Twenty-five wafers, 100 mm across and 0.525 mm thick, stand in this carrier inside a shipping box and later on a tool's indexer, touched only at the edge and pressed down with about 1.5 N each. From its H-bar end face the first slot is at 14.53 mm, the pitch 4.76 and the length 143.0 to 143.4; from the rails' underside the wafers' axis and the crossbar are at 52.5, with slot bottoms 101 to 103.5 apart there, rails 61.6 apart inside and an 8 mm wide 45° notch under slot 13; two 3.56 mm pins on one side and 3.96 mm holes on the other, 134.5 x 109 mm apart about slot 13, meet another carrier turned over. The box leaves 127 mm of width and 108.1 of height, 113.9 at the pins, and its central floor rib, 13.5 high and reaching 5.6 in from the H-bar face, must pass there but block the carrier turned round; 100,000 a year.

One PP moulding can hold all these positions together, so nothing is joined. A toothed core forms the slots, two side slides the outer walls and an end slide the H-bar.

The slot bottoms curve in under the wafer on arcs struck 3.6 mm across and above its axis, so each wafer rests at 45 degrees on both sides. A V 0.3 mm deep centres it. At axis height the slots are 1.6 mm wide and 102.2 mm apart. They flare inward by 4 degrees, which keeps the flanks off the wafer's face, and the teeth's tops are rounded to lead it in.

Between 2.3 and 2.7 mm of wall stands behind the slots, and flutes 1 mm deep core out the thick roots of the teeth from outside.

The opening under the H-bar is 32 mm high and clears the box's rib. The other end is a full wall down to 5 mm, which lands on that rib if the carrier is turned round.

CAD program (CadQuery, mm):

```python
"""Cassette. The open carrier with 25 slots, to SEMI E1.

X runs from slot 13 towards the H-bar, whose end face is at X = 71.65; Y runs from the middle, Z up from the rails' underside.
"""

from math import acos, cos, degrees, radians, sin, sqrt, tan
import cadquery as cq

DRAFT = 0.6  # on ribs, slots and other faces that must stay nearly upright
SHUT_OFF = 3  # where steel shuts on steel
WAFER_R = 50
SLOTS, PITCH, FIRST_SLOT = 25, 4.76, 14.53
SLOT_W, SLOT_Y, SLOT_FLARE = 1.6, 51.1, 4  # slot bottom at the height of the wafers' axis
SEAT_VEE, VEE_FLAT = 0.3, 0.3  # the seats' shallow V, and the flat at the root of every V
SLOT_X = [(k - (SLOTS - 1) / 2) * PITCH for k in range(SLOTS)]
END_X, CASSETTE_H, AXIS_Z = SLOT_X[-1] + FIRST_SLOT, 107.8, 52.5
SEAT_SHIFT = 3.6  # seats are arcs about a point this far over and beyond the axis: they meet the wafer at 45 degrees
SEAT_R = WAFER_R + SEAT_SHIFT * sqrt(2)
TIP_R, SIDE_R, POST_T, SIDE_X, TOOTH_ROUND = 47.4, 57.4, 2.6, 61, 6
FLUTE_W, FLUTE_DEPTH = 2.4, 1
RAIL_Y, RAIL_T = 30.8, 3.2
RAIL_LEAD, NOTCH = 5, 4  # lead-in of the rails and their notch at slot 13
FLANGE_Y, FLANGE_T, FLANGE_X, FLANGE_CUT = 62.9, 3, 70.6, (61, 57.5)
FIELD_Y, FIELD_SIZE, FIELD_DEPTH = 58, (118, 7), 0.4
PIN_X, PIN_Y, PIN_D, PIN_H, HOLE_D = 67.25, 54.5, 3.56, 4.3, 3.96
PLATE_T, PLATE_Z, EAR_Y, EAR_Z, WING_Z, EAR_R = 2.4, 94, 53.5, 59.5, 28, 3
BAR_Z0, BAR_Z1, GUSSET_Y, GUSSET_Z, BAR_T, BAR_PROUD = 32, 62, 32.5, 86, 3.2, 2.8
PIPS, PIP_W, PIP_H = 18, 1.6, 3  # small gussets along the crossbar
FAR = 100  # past every piece


def lean(height, angle):
    return height * tan(radians(angle))


def slab(x, y, z0, z1, draft, at=(0, 0)):
    """A block of half sizes x, y at z0 that narrows by its draft on the way to z1."""
    return cq.Workplane("XY", origin=(*at, z0)).rect(2 * x, 2 * y).extrude(z1 - z0, taper=draft)


def prism(points, plane="YZ", reach=FAR):
    """A polygon drawn out to both sides of its plane; a third number rounds that corner."""
    bar = (
        cq.Workplane(plane)
        .workplane(offset=-reach)
        .polyline([p[:2] for p in points])
        .close()
        .extrude(2 * reach)
    )
    for p in points:
        if len(p) == 3:
            corner = cq.Plane.named(plane).toWorldCoords(p[:2]).toTuple()
            bar = bar.edges(cq.selectors.NearestToPointSelector(corner)).fillet(p[2])
    return bar


def mirrored(points):
    """Half an outline, completed by its mirror image."""
    return points + [(-p[0], *p[1:]) for p in reversed(points)]


def both_sides(part):
    return part.mirror("XZ", union=True)


def repeated(part, nx=1, ny=1):
    """Copies of a part in a centred grid at the wafers' pitch."""
    shape = part.val()
    return cq.Workplane("XY").rarray(PITCH, PITCH, nx, ny).eachpoint(lambda loc: shape.moved(loc))


def bowl(radius, rail_y, z0=0, rail_draft=0, reach=FAR):
    """The cassette's section: up a rail, round the seat and up the side with draft."""
    knee = rail_y + lean(20, rail_draft)
    start = degrees(acos((knee + SEAT_SHIFT) / radius))

    def on_arc(angle):
        a = radians(angle)
        return (-SEAT_SHIFT + radius * cos(a), AXIS_Z + SEAT_SHIFT + radius * sin(a))

    side = on_arc(-DRAFT)
    top = side[0] + lean(CASSETTE_H - side[1], DRAFT)
    return (
        cq.Workplane("YZ")
        .workplane(offset=-reach)
        .moveTo(0, z0)
        .lineTo(rail_y, z0)
        .lineTo(*on_arc(-start))
        .threePointArc(on_arc(-(start + DRAFT) / 2), side)
        .lineTo(top, CASSETTE_H)
        .lineTo(0, CASSETTE_H)
        .mirrorY()
        .extrude(2 * reach)
    )


def seat_ring(outline):
    """An outline of (x, radius) points, turned down about the seat's centre from where the side begins."""
    section = mirrored(outline)
    return (
        cq.Workplane("XY")
        .polyline(section)
        .close()
        .revolve(60, (0, 0, 0), (-1, 0, 0))
        .union(
            cq.Workplane("XY")
            .polyline(section)
            .close()
            .extrude(CASSETTE_H - FLANGE_T - AXIS_Z - SEAT_SHIFT - 1)
        )
        .rotate((0, 0, 0), (1, 0, 0), -DRAFT)
        .translate((0, -SEAT_SHIFT, AXIS_Z + SEAT_SHIFT))
    )


def slot():
    """One side of a wafer slot: flared and drafted above, following the seat below, whose V centres the wafer."""
    grow, flare = lean(CASSETTE_H - AXIS_Z, DRAFT), lean(SLOT_Y - RAIL_Y + 3, SLOT_FLARE)
    seat = seat_ring([
        (SLOT_W / 2 + 0.05 + lean(12, SLOT_FLARE), SEAT_R - 12),
        (SLOT_W / 2 + 0.05, SEAT_R - SEAT_VEE),
        (VEE_FLAT / 2, SEAT_R),
    ]).union(slab(PITCH, 6, AXIS_Z + SEAT_SHIFT, CASSETTE_H, 0, at=(0, SLOT_Y - 2.5)))
    groove = (
        cq.Workplane("XY")
        .polyline(mirrored([(SLOT_W / 2 + grow + flare, RAIL_Y - 3 + grow), (SLOT_W / 2 + grow, SLOT_Y + grow)]))
        .close()
        .extrude(CASSETTE_H - RAIL_LEAD, taper=DRAFT)
        .rotate((0, 0, 0), (0, 1, 0), 180)
        .translate((0, 0, CASSETTE_H))
    )
    return groove.intersect(seat)


def end_x(z):
    """The outer face of the full end wall, with draft both ways from its top edge."""
    return -END_X + lean(abs(PLATE_Z - z), DRAFT)


def flange_bar():
    """The section of a top flange, with draft on its underside."""
    inner, under = TIP_R - SEAT_SHIFT + 1, CASSETTE_H - FLANGE_T
    return prism([(inner, under - 0.5), (FLANGE_Y, under), (FLANGE_Y, CASSETTE_H), (inner, CASSETTE_H)])


def bar_window():
    """The opening under the H-bar."""
    outline = cq.Sketch().rect(2 * BAR_Z0, 2 * RAIL_Y + 1.2).vertices().fillet(2)
    return (
        cq.Workplane("XY")
        .placeSketch(outline)
        .extrude(BAR_PROUD + PLATE_T + 2.5, taper=1)
        .rotate((0, 0, 0), (0, 1, 0), -90)
        .translate((END_X + 1, 0, 0))
    )


post, web = bowl(TIP_R + POST_T, RAIL_Y + RAIL_T, reach=END_X), END_X - BAR_PROUD
tip_y = TIP_R - SEAT_SHIFT
wing = prism([(END_X - PLATE_T - 0.5, RAIL_Y), (END_X, RAIL_Y), (END_X, EAR_Y + 1), (END_X - PLATE_T, EAR_Y + 1)], "XY", 2 * FAR)

field = (
    cq.Workplane("XY", origin=(0, FIELD_Y, CASSETTE_H - FIELD_DEPTH))
    .rect(*FIELD_SIZE)
    .extrude(FIELD_DEPTH)
    .edges("|Z")
    .fillet(1.5)
)
flange = (
    flange_bar()
    .intersect(prism(mirrored([(FLANGE_X + 0.3, tip_y), (FLANGE_X, FLANGE_CUT[1], 1), (FLANGE_CUT[0], FLANGE_Y, 2)]), "XY", 2 * FAR))
    .cut(field)
)

h_bar = (
    prism([(web, BAR_Z1 + FAR), (web, RAIL_LEAD), (web - PLATE_T - 0.4, RAIL_LEAD), (web - PLATE_T - 0.4 + lean(BAR_Z1 + FAR, DRAFT), BAR_Z1 + FAR)], "XZ")
    .intersect(post)
    .cut(prism(mirrored([(GUSSET_Y, BAR_Z1, 2), (tip_y + 1, GUSSET_Z), (FAR, GUSSET_Z), (FAR, 2 * FAR)])))
)
# The crossbar's face and the wings are the datum on the indexer, 14.53 from slot 1
h_bar = h_bar.union(
    slab(BAR_T / 2, tip_y + 1, 0, BAR_PROUD, 2)
    .rotate((0, 0, 0), (0, 1, 0), 90)
    .translate((web, 0, AXIS_Z))
)
pip = prism([(web - 1, 0), (END_X - 0.5, 0), (END_X - 0.5, BAR_T / 2 + 0.5), (web - 1, BAR_T / 2 + PIP_H)], "XZ", PIP_W / 2)
h_bar = h_bar.union(repeated(pip.translate((0, 0, AXIS_Z)), ny=PIPS))

flute = seat_ring([(FLUTE_W / 5, SIDE_R - FLUTE_DEPTH), (FLUTE_W * 0.8, SIDE_R + FLUTE_DEPTH)]).intersect(
    cq.Workplane("XY")
    .box(FAR, FAR, 4 * FAR, centered=(True, False, True))
    .translate((0, RAIL_Y + RAIL_T, 0))
)

cassette = (
    bowl(SIDE_R, RAIL_Y + RAIL_T)
    .intersect(prism(mirrored([(SIDE_X, -FLANGE_Y), (SIDE_X + 1, 0), (SIDE_X, FLANGE_Y)]), "XY", 2 * FAR))
    .union(post)
    .union(both_sides(flange))
)
# Upright robot flanges: wings at the H-bar, ears at the end wall
for side, low in ((wing, WING_Z), (wing.mirror("YZ"), EAR_Z)):
    ear = side.intersect(prism([(RAIL_Y + 2, low - 5), (EAR_Y, low, EAR_R), (EAR_Y, PLATE_Z - 0.7, EAR_R), (RAIL_Y + 2, PLATE_Z)]))
    cassette = cassette.union(both_sides(ear))
cassette = cassette.cut(bowl(TIP_R, RAIL_Y, RAIL_LEAD, DRAFT))
# The full end wall at one end, the H-bar at the other
end_wall = prism([(-FAR, RAIL_LEAD), (end_x(RAIL_LEAD) + PLATE_T, RAIL_LEAD), (end_x(PLATE_Z) + PLATE_T, PLATE_Z), (-FAR, PLATE_Z)], "XZ").intersect(post)
cassette = (
    cassette.union(end_wall)
    .union(h_bar)
    .cut(prism([(-FAR, 0), *((end_x(z), z) for z in (0, PLATE_Z, CASSETTE_H)), (-FAR, CASSETTE_H)], "XZ"))
    .cut(bar_window())
    .cut(slab(FAR, RAIL_Y + lean(RAIL_LEAD, SHUT_OFF), 0, RAIL_LEAD, SHUT_OFF))
    .cut(prism([(-NOTCH, 0), (NOTCH, 0), (0, NOTCH, 0.6)], "XZ"))
)
# The teeth's tops are rounded to lead the wafers in
cassette = cassette.cut(
    prism(mirrored([(tip_y - 1, CASSETTE_H - 14), (tip_y + 1.2, CASSETTE_H - 1.1, TOOTH_ROUND), (SLOT_Y + 2, CASSETTE_H + 0.3)]), reach=SLOT_X[-1])
)
cassette = cassette.cut(repeated(both_sides(slot()), nx=SLOTS))
# Flutes core out the roots of the teeth
cassette = cassette.cut(repeated(both_sides(flute), nx=SLOTS - 1))
# Transfer pins on one flange, holes in the other
pin = (
    cq.Workplane(obj=cq.Solid.makeCone(PIN_D / 2, PIN_D / 2 - lean(PIN_H, 2), PIN_H))
    .edges(">Z")
    .chamfer(0.6)
)
for x in (-PIN_X, PIN_X):
    cassette = cassette.union(pin.translate((x, -PIN_Y, CASSETTE_H)))
cassette = cassette.cut(
    cq.Workplane("XY", origin=(0, 0, CASSETTE_H))
    .pushPoints([(-PIN_X, PIN_Y), (PIN_X, PIN_Y)])
    .circle(HOLE_D / 2)
    .extrude(-(FLANGE_T + 1))
)

result = cassette
```
